- Clamps the breaker-side copper tongue of one disconnector pole to its post.
- Datum: the post's axis on its spacer's face; u outward, v up.
- Spacer: four M8 through-screws in a 44 mm square about the axis.
- Tongue: upright, 10 mm thick, on the middle plane. Two M12 cap screws cross it at u = 28, v = 46.5 and -41. Above v = -10 it may be cut back 8.5 mm from the spacer's face; below that it needs its full 40 mm width.
- A terminal pad ends at v = 67. An earthing contact grips the tongue from v = -69 down.
- Fault: 31.5 kA for 4 s down the tongue, which this part may share, and 1.6 kN sideways at the screws.
- Live at 12 kV, dry room.
- Yearly need: 3,000.

The tongue needs a long flat face beside it, so the bracket is a seat with an upright web, 120 mm tall. It is gravity die cast in aluminium A356. The web's inner face is cast with 2 mm of stock and milled, which puts the tongue on the middle plane and gives the metal contact that lets the bracket share fault current.

The web is 8 mm thick. With 1.6 kN at the screws, 20 mm above the seat, its root sees 1,600 x 20 / (120 x 8² / 6) = 25 MPa. An end wall across the top props it sideways, with a gap for the tongue.

The seat is 8 mm thick, and its lower part is slit 12 mm wide so that the tongue can pass through. Without the slit, the tongue at its lower screw would have (40 - 8.5 - 13) x 10 = 185 mm² instead of 270.

The web's outer face has draft, so 22 mm spot faces give the M12 heads a square seat.

The part in FreeCAD (millimetres):

```python
"""Lower bracket.

Origin: the seat's top edge on the tongue's middle plane, at u = 0, v = 66.5; x points down, z outward.
LOWER_PAD_Z, SLIT_Z, BRACKET_TOP, LOWER_SEAT and TONGUE_BOLTS count from the disconnector's main shaft,
at u = -188, v = 120.
"""

import math

import FreeCAD as App
import Part
from FreeCAD import Vector

CLEAR = {8: 8.5, 10: 11, 12: 13, 16: 17.5}  # bolt holes
DRAFT = 1
FRAME_X = 35
POST_Z = 120
POST_L = 128
SPACER_H = 25
SCREW_SQUARE = 44
LOWER_SEAT = FRAME_X + POST_L + SPACER_H
TONGUE_T = 10
LOWER_PAD_L = 76
LOWER_PAD_Z = 23
LOWER_BRACKET = (54, 120, 8, 7)
SLIT_Z = -130  # from here down the seat is slit, and the tongue keeps its width
BRACKET_W, WEB_T, WEB_TIP, CAST_R, STOCK, SPOT_D = 68, 8, 41, 2.5, 2, 22
BRACKET_TOP = LOWER_PAD_Z - LOWER_PAD_L - 0.5
TONGUE_BOLTS = [(216, -73.5), (216, -161)]
SPOT_Y = 1.5 - TONGUE_T / 2 - WEB_T


def drafted_block(x0, x1, y0, y1, rise):
    """A block on z = 0 whose four sides lean in by DRAFT."""
    d = rise * math.tan(math.radians(DRAFT))
    # a wedge narrows along y, so it is stood up on z = 0
    wedge = Part.makeWedge(x0, 0, -y1, -y1 + d, x0 + d, x1, rise, -y0, -y0 - d, x1 - d)
    return wedge.rotated(Vector(0, 0, 0), Vector(1, 0, 0), 90)


def bracket(reach, height, wall, end, web_y, web_tip, wall_stock=0, web_stock=0):
    """An angle as cast: seat on z = 0, end wall at x = 0; stock goes on the wall's outer face or the web's inner one."""
    casting = drafted_block(0, height, web_y - WEB_T / 2 - web_stock, web_y + WEB_T / 2, reach)
    slope = Part.Face(Part.makePolygon([
        Vector(end - 1, -BRACKET_W, reach),
        Vector(height, -BRACKET_W, web_tip),
        Vector(height, -BRACKET_W, reach),
        Vector(end - 1, -BRACKET_W, reach),
    ]))
    casting = casting.cut(slope.extrude(Vector(0, 2 * BRACKET_W, 0)))
    for length, rise in ((height, wall), (end, reach)):
        block = drafted_block(-wall_stock, length, -BRACKET_W / 2, BRACKET_W / 2, rise)
        casting = casting.fuse(block).removeSplitter()

    # inner corners between seat, end wall and web
    corners = []
    for e in casting.Edges:
        c = e.CenterOfMass
        if (e.BoundBox.ZMin > wall - 0.1 and c.z < 0.7 * reach
                and 1 < c.x < height - 1 and abs(c.y) < BRACKET_W / 2 - 1):
            corners.append(e)
    return casting.makeFillet(CAST_R, corners)


def lower_casting():
    casting = bracket(*LOWER_BRACKET, (TONGUE_T + WEB_T) / 2, WEB_TIP, web_stock=STOCK)
    return casting.mirror(Vector(0, 0, 0), Vector(0, 1, 0))


reach, height, wall, _ = LOWER_BRACKET
part = lower_casting()

# milled seat of the tongue
slot_w = TONGUE_T + 2
part = part.cut(Part.makeBox(height, slot_w, reach, Vector(0, 1 - slot_w / 2, wall)))

slit_x = BRACKET_TOP - SLIT_Z
slit = Part.makeBox(height, slot_w, wall, Vector(slit_x, 1 - slot_w / 2, 0))
slit = slit.fuse(Part.makeCylinder(slot_w / 2, wall, Vector(slit_x, 1, 0))).removeSplitter()
part = part.cut(slit).removeSplitter()

for x, z in TONGUE_BOLTS:
    px, pz = BRACKET_TOP - z, x - LOWER_SEAT
    part = part.cut(Part.makeCylinder(CLEAR[12] / 2, 2 * BRACKET_W, Vector(px, -BRACKET_W, pz), Vector(0, 1, 0)))
    part = part.cut(Part.makeCylinder(SPOT_D / 2, WEB_T, Vector(px, SPOT_Y, pz), Vector(0, -1, 0)))

for dx in (-SCREW_SQUARE / 2, SCREW_SQUARE / 2):
    for dy in (-SCREW_SQUARE / 2, SCREW_SQUARE / 2):
        part = part.cut(Part.makeCylinder(CLEAR[8] / 2, wall + 2, Vector(BRACKET_TOP + POST_Z + dx, dy, -1)))

result = part.removeSplitter()
Part.show(result)
```
